Inside a slide stainer, a wall must part the wet room in front from the electrical bay behind and back the rail of a cantilevered arm, which loads it with about 15 N·m. Taking x from the machine's middle and z from the bench, it stands between the floor at z = 70, the roof at z = 703 (z = 671 beyond x = ±538) and side panels at x = ±576; the rail has 16 M5 screws at z = 507, which end in a 40 × 40 × 5 mm tube behind the wall. The wall is lowered over pipes already in place, 28 mm thick at x = -360, z = 88 and 15 mm at x = -270, z = 132.5, and a socket spanner must reach a sensor nut at x = -225, z = 155. A splash wall welded on behind parts these pipes from the bay, from x = -190 to the left side panel and up to z = 215. A 600 × 90 mm filter passes through at x = -75, z = 627, and a belt at z = 467 runs from a motor at x = 520 to an idler at x = -460 that must be tensioned. An M4 screw at x = 480, z = 225 joins the wall to the mains earth; 200 a year.

The wall has to close off a wide space and back a loaded rail, but 2 mm sheet would twist under 20 N of head × 510 mm + 16 N of beam × 300 mm = 15 N·m. So it only passes the load on: 5.5 mm holes let the rail's screws through to the tube behind. That allows a light wall of folded DC01, with flanges of 24 to 26 mm on all four sides for stiffness and screws.

A notch open at the bottom, 177 mm wide and reaching up to z = 177, lets the wall drop over the pipes and leaves room for the spanner. The splash wall behind it keeps water from the notch out of the bay. Slits of 4 to 6 mm stay open at the wall's corners, so it stops splashes but doesn't seal: vapour is held back only while the fan behind the filter draws air from the bay into the wet room. The filter's opening is 601 × 91 mm, half a millimetre clear at each side and 1 mm above. The idler sits in a 13 × 5.5 mm slot along the belt, which gives the 5 mm stud 8 mm for tensioning.

Where screws must hold in the sheet itself, it has holes for 13 M4 clinch nuts. Cables pass through three 14 mm holes with grommets. The wall is powder coated after welding, except round the earth screw's hole and at the screws to floor, roof and sides, where bare metal must carry the earth current.

CAD program (build123d, mm):

```python
"""Bulkhead."""

from build123d import *

T = 2  # sheet of the cabinet and the wet parts
BOTTOM, TOP, DEPTH = 65, 705, 660
HALF, SIDE = 540, 578  # half width between the trims, and over the side panels
INSET = 32
FLOOR_T = 3
FLOOR = BOTTOM + T + FLOOR_T
WALL = 588  # wet face of the bulkhead
DRAWER_X = (-272, 98)
FRAME_W = 364
SLIDE_Y = 4
SLIDE_Z = 210
DECK = 249
COLUMNS = [-480 + 170 * k for k in range(6)]
ROWS = [270 + 69 * k for k in range(4)]
DECK_FRONT = 224
TRAY_PLACES = [(x, y) for y in (70, 138) for x in (-83, 83)]
BASIN_Y0 = DECK_FRONT - T
DRAIN_X = -360
LEVEL_X, LEVEL_Z = -225, 155  # the level sensor
BACK_OUT = 11
STROKE = 154
SPARE = 5
X_ENDS, Y_ENDS = (COLUMNS[0] - SPARE, COLUMNS[-1] + SPARE), (TRAY_PLACES[0][1] - SPARE, ROWS[-1] + BACK_OUT + SPARE)
X_GUIDE = (940, 20, 17.5, 60, 6, 9.5, 8.5), (77.5, 44, 30, 4.6, 36, 32, 5, 6)
Y_GUIDE = (490, 15, 10, 40, 3.5, 6, 4.5), (58.8, 32, 16, 4, 25, 25, 3, 4)
Z_GUIDE = (210, 12, 8, 25, 3.5, 6, 4.5), (45.4, 27, 13, 3, 20, 20, 3, 3.5)
BEAM_X = 74
BEAM_Z = 510
BEAM_W = 20
BEAM_LEFT, BEAM_RIGHT = BEAM_X - BEAM_W / 2, BEAM_X + BEAM_W / 2
SADDLE_T, MAST_T = 4, 3
SEAT_T = 4
RAIL_Z = BEAM_Z - 3  # below the arm's middle, so that the arm's cable chain clears the rail's carriage
SADDLE_Y = WALL - SEAT_T - X_GUIDE[1][2] - SADDLE_T
MAST_X = BEAM_LEFT - Y_GUIDE[1][2] - MAST_T
Y_BLOCK, Z_RAIL_Y, Z_BLOCK, SCREW_X = 13, 46, 510, 12
MOTOR_Z = 559
X_MID, Y_MID = sum(X_ENDS) / 2 + BEAM_X, sum(Y_ENDS) / 2 + Y_BLOCK
BELT_Z = 467
X_WHEELS, Y_WHEELS = (-460, 520), (48, 525)  # idler, motor
X_TOW = 87
SENSOR_GAP = 2.5
FUME_X0 = -535
FUME_X1 = 240
FUME_Z0 = 544
FUME_Z1 = 680
FILTER_X = -75
FILTER_Z = 627
FILTER_L = 600
FILTER_H = 90
FAN_Z = (FUME_Z0 + FUME_Z1) / 2
SUPPLY_X = 350
SUPPLY_Z = 380
EARTH_X = 480
EARTH_Z = 225
BOARD_X = 130
BOARD_Z = 255
BOARD_T = 1.6
STANDOFF = 10
BOARD_HOLES = [(x, y) for x in (-85, 0, 85) for y in (-55, 55)]
CABLE_HOLE, CABLE_HOLES = 14, [(110, 375), (490, 118), (530, 118)]
X, Y, Z = Vector(1, 0, 0), Vector(0, 1, 0), Vector(0, 0, 1)
DOWN = (Align.CENTER, Align.CENTER, Align.MAX)
BOTH, CUT = (-1, 1), Mode.SUBTRACT


def at(point, out, along=None):
    """A place whose z points along out."""
    return Plane(point, x_dir=along or (Y if abs(out.X) > 0.5 else X), z_dir=out).location


def seats(out, points):
    return [at(p, out) for p in points]


def grid(place, dx, dy, lift=0):
    return [place * Pos(i * dx / 2, j * dy / 2, lift) for i in BOTH for j in BOTH]


def within(frames, places):
    return [f * p for f in frames for p in places]


def behind(places, depth):
    """Seats for nuts on the far side of a sheet."""
    return within(places, [Pos(0, 0, -depth) * Rot(180, 0, 0)])


def rail_seats(guide):
    length, _, high, pitch, _, _, sink = guide[0]
    n = int((length - 20) / pitch) + 1
    return [Pos(pitch * (k - (n - 1) / 2), 0, high - sink) for k in range(n)]


DRAWERS = [Pos(x, 0, 0) for x in DRAWER_X]
SLIDES = [at((s * (FRAME_W / 2 - T), SLIDE_Y, SLIDE_Z), -s * X) for s in BOTH]
X_RAIL, X_BLOCK = seats(-Y, [(x, WALL - SEAT_T, RAIL_Z) for x in (X_MID, BEAM_X)])
Y_RAIL = at((BEAM_LEFT, Y_MID, BEAM_Z), -X)
Z_RAIL = at((MAST_X, Z_RAIL_Y, Z_BLOCK - STROKE / 2), -X, Z)
X_IDLER, X_PULLEY = seats(-Y, [(x, WALL, BELT_Z) for x in X_WHEELS])
Y_IDLER, Y_PULLEY = seats(-X, [(BEAM_RIGHT, y, BELT_Z) for y in Y_WHEELS])
X_MOTOR, Y_MOTOR = (p * Pos(0, 0, -t) * Rot(0, 0, -90) for p, t in ((X_PULLEY, T), (Y_PULLEY, MAST_T)))
Z_MOTOR = at((SCREW_X, Z_RAIL_Y, MOTOR_Z), -Z, -X)
CASSETTE = at((FILTER_X, WALL, FILTER_Z), -Y)
EARTH = at((EARTH_X, WALL + T, EARTH_Z), Y)
BOARD = at((BOARD_X, WALL + STANDOFF, BOARD_Z), Y, -X)
GROMMETS = seats(-Y, [(x, WALL, z) for x, z in CABLE_HOLES])
X_SENSOR = at((X_ENDS[0] + X_TOW, SADDLE_Y + SADDLE_T + SENSOR_GAP, 445), -Y)
X_BUFFERS = [X_RAIL * Pos(s * (X_ENDS[1] - X_ENDS[0] + X_GUIDE[1][0] + 10) / 2, 16, 0) for s in BOTH]
SIDE_SCREWS = {s: seats(-Z, [(s * 562, y, BOTTOM) for y in (100, 330, 550)]) + seats(s * X, [(s * SIDE, WALL - 12, 273)]) for s in BOTH}
WALL_SCREWS = seats(Z, [(x, WALL - 13, FLOOR + T) for x in (-460, -160, 120, 440)])
ROOF_SCREWS = seats(Z, [(s * 558, y, TOP - INSET + T) for s in BOTH for y in (430, 560)]) + seats(Z, [(x, WALL + 14, TOP) for x in (-450, 0, 450)])
FRONT_SCREWS = seats(-Y, [(s * 558, INSET - T, z) for s in BOTH for z in (130, 300)]) + seats(-Z, [(x, 15, BOTTOM) for x in (-480, 0, 480)])
REAR_SCREWS = seats(Y, [(s * 564, DEPTH, z) for s in BOTH for z in (160, 400, 640)] + [(s * 180, DEPTH, TOP - 14) for s in BOTH])
DECK_SCREWS = seats(-Y, [(x, BASIN_Y0, DECK - 11) for x in (-330, -30, 240)] + [(x, WALL - T, DECK + 12) for x in (-520, -170, 250, 450)])
FUME_SCREWS = seats(Y, [(x, WALL + 2 * T, FAN_Z + s * 40) for x in (FUME_X0 - 11, FUME_X1 + 11) for s in BOTH])
SUPPLY_SCREWS = grid(at((SUPPLY_X, WALL, SUPPLY_Z), -Y), 150, 50)
BOARD_SCREWS = [BOARD * Pos(x, y, BOARD_T) for x, y in BOARD_HOLES]
CABINET_RAIL_HOLES = (37, 187)
FRAME_SCREWS = within(SLIDES, [Pos(x, 0, 1.2) for x in CABINET_RAIL_HOLES])
X_RAIL_SCREWS, Y_RAIL_SCREWS, Z_RAIL_SCREWS = (within([p], rail_seats(g)) for p, g in ((X_RAIL, X_GUIDE), (Y_RAIL, Y_GUIDE), (Z_RAIL, Z_GUIDE)))
X_MOTOR_SCREWS, Y_MOTOR_SCREWS, Z_MOTOR_SCREWS = (grid(p, 31, 31, t) for p, t in ((X_MOTOR, T), (Y_MOTOR, MAST_T), (Z_MOTOR, MAST_T)))  # NEMA 17
CLINCH = {3: (4.2, 6.3, 1.5), 4: (5.4, 7.9, 2), 5: (6.4, 8.7, 2)}
FRAME_NUTS = behind(FRAME_SCREWS, 1.2 + T)
CLINCH_NUTS = {
    "Floor-1": behind(SIDE_SCREWS[-1][:3] + SIDE_SCREWS[1][:3] + WALL_SCREWS + FRONT_SCREWS[4:], T + FLOOR_T),
    **{f"{side} panel-1": behind([p for p in ROOF_SCREWS + FRONT_SCREWS + REAR_SCREWS if s * p.position.X > HALF], 2 * T) for s, side in zip(BOTH, ("Left", "Right"))},
    "Bulkhead-1": behind(SIDE_SCREWS[-1][3:] + SIDE_SCREWS[1][3:] + DECK_SCREWS[3:] + ROOF_SCREWS[4:] + FUME_SCREWS, 2 * T),
    "Roof-1": behind(REAR_SCREWS[6:], 2 * T),
    **{f"Drawer frame-{k}": within([drawer], FRAME_NUTS) for k, drawer in enumerate(DRAWERS, 1)},
}


def prism(axis, outline, start, end):
    """An outline of (u, v) or (u, v, corner radius), extruded along X, Y or Z."""
    plane = Plane.YZ.offset(start) if axis == X else Plane.XZ.offset(-start) if axis == Y else Plane.XY.offset(start)
    with BuildPart() as body:
        with BuildSketch(plane) as sketch:
            Polygon(*[p[:2] for p in outline], align=None)
            for u, v, radius in (p for p in outline if len(p) == 3):
                fillet(sketch.vertices().sort_by_distance((u, v, 0))[0], radius)
        extrude(amount=end - start, dir=axis)
    return body.part


def bent(axis, line, start, end, t=T, r=None):
    """Sheet folded along a line; the metal lies to the left of the line."""
    points, near, far = [Vector(p) for p in line], [], []
    lefts = [Z.cross(b - a).normalized() for a, b in zip(points, points[1:])]
    for p, before, after in zip(points, lefts[:1] + lefts, lefts + lefts[-1:]):
        turn = round(before.cross(after).Z)
        q = p + (before + after) * t / (1 + before.dot(after))
        near.append((p.X, p.Y, (r or t) + t * (turn > 0))[:2 + abs(turn)])
        far.append((q.X, q.Y, (r or t) + t * (turn < 0))[:2 + abs(turn)])
    return prism(axis, near + far[::-1], start, end)


def holes(d, places, depth=12):
    with Locations(*places):
        Cylinder(d / 2, depth, align=DOWN, mode=CUT)


def slots(place, lengths, wide=5, pitch=9):
    with BuildPart() as body:
        with BuildSketch(Plane(place)):
            for k, length in enumerate(lengths):
                with Locations((0, pitch * (k - (len(lengths) - 1) / 2))):
                    SlotOverall(length, wide)
        extrude(amount=4, both=True)
    return body.part


edge = SIDE - T
with BuildPart() as wall:
    add(bent(Z, [(edge, WALL - 22), (edge, WALL + T), (-edge, WALL + T), (-edge, WALL - 22)], FLOOR + 6, TOP - INSET - 6))
    add(bent(X, [(WALL - 24, FLOOR), (WALL + T, FLOOR), (WALL + T, TOP - 2 * T), (WALL + 24, TOP - 2 * T)], 6 - HALF, HALF - 6))
    x0, x1, top = DRAIN_X - 20, LEVEL_X + 22, LEVEL_Z + 22  # it drops over the pipes; a socket spanner reaches the level sensor's nut here
    add(prism(Y, [(x0, 0), (x1, 0), (x1, top, 6), (x0, top, 6)], WALL - 30, DEPTH), mode=CUT)
    with Locations(CASSETTE * Pos(0, 0.5, 0)):
        Box(FILTER_L + 1, FILTER_H + 1, 3 * T, mode=CUT)
    add(slots(X_IDLER, [13], 5.5), mode=CUT)  # tensions the belt
    holes(4.5, WALL_SCREWS + SUPPLY_SCREWS + [EARTH])
    holes(CLINCH[4][0], CLINCH_NUTS["Bulkhead-1"])
    holes(5.5, X_RAIL_SCREWS, 20)
    holes(3.4, X_MOTOR_SCREWS + X_BUFFERS)
    holes(22.5, [X_PULLEY])
    holes(8, [X_SENSOR], 40)
    holes(CABLE_HOLE, GROMMETS)
    holes(4.2, BOARD_SCREWS, 14)

result = wall.part
```
